A steel guard ring surrounds a centrifuge's rotor and must stay put if the rotor breaks. Three of these supports hold it above the base, so we need 6,000 a year.

Datum: the ring's axis, at the top of the base's floor; x runs outward through the support. The ring's outside radius is 131, and its lower edge stands at z 81. Two M4 screws come up through the floor at x 113.5, y ±7.5, and nothing can be reached from above once the ring is in. Keep beyond x 100, because a post stands just inside that.

If fragments drag the ring round, each support sees about 400 N sideways, along the ring, at its lower edge. In normal use it carries a third of the ring's 1.9 kg. When someone leans on the lid, the deck beneath it sinks 1 mm onto the ring, and the supports carry that push too. The place is dry, inside the machine.

The sideways load decides the shape. An L of 3 mm mild steel, 30 mm wide, stands with its width along the ring, where it is stiff. Taken as a cantilever, 400 N at 81 mm gives 32,400 N mm; over a section modulus of 3 x 30² / 6 = 450 mm³ that is 72 MPa, well below the 235 MPa yield. Leaning on the lid asks less: the upright's middle stands 4.5 mm outside the flat of the foot, so even 500 N on one support gives 2,250 N mm over 30 x 3² / 6 = 45 mm³, or 50 MPa.

The upright's inner face touches the ring at x 131 and laps it by 30 mm, which gives long edges for welding. The foot reaches inward to x 106. Its two 5.4 mm holes take M4 clinch nuts, so the screws from below need no spanner above.

Laser cutting and one bend make it without a tool. The inside bend radius equals the thickness. Zinc goes on after welding, so that the joint is covered too.

CAD program (OpenSCAD, mm):

```openscad
// Ring leg.

$fn = 96;

Z_BASE = 20;
THICK = 3;
RING_R = 128.5;
RING_T = 2.5;
RING_Z = [103, 221];  // the ring ends 1 under the deck, and props it when the lid is leant on
LEG_W = 30;
LEG_LAP = 30;
LEG_HOLES = [for (y = [-7.5, 7.5]) [RING_R - 15, y]];
BASE_T = 2;
Z_TRAY = Z_BASE + BASE_T;
eps = 0.01;

// The section of a flange of sheet t, bent up at radius t; the origin is the flat's edge, on its underside.
module flange(length, t) {
    translate([0, 2 * t]) {
        intersection() {
            difference() {
                circle(2 * t);
                circle(t);
            }
            translate([0, -2 * t]) square(2 * t);
        }
        translate([t, 0]) square([t, length]);
    }
}

heel = RING_R + RING_T - THICK;

difference() {
    translate([heel, 0, 0])
        rotate([90, 0, 0])
            linear_extrude(LEG_W, center = true)
                union() {
                    translate([-22, 0]) square([22, THICK]);
                    flange(RING_Z[0] + LEG_LAP - Z_TRAY - 2 * THICK, THICK);
                }
    for (p = LEG_HOLES)
        translate([p[0], p[1], -eps])
            cylinder(r = 2.7, h = THICK + 2 * eps);
}
```
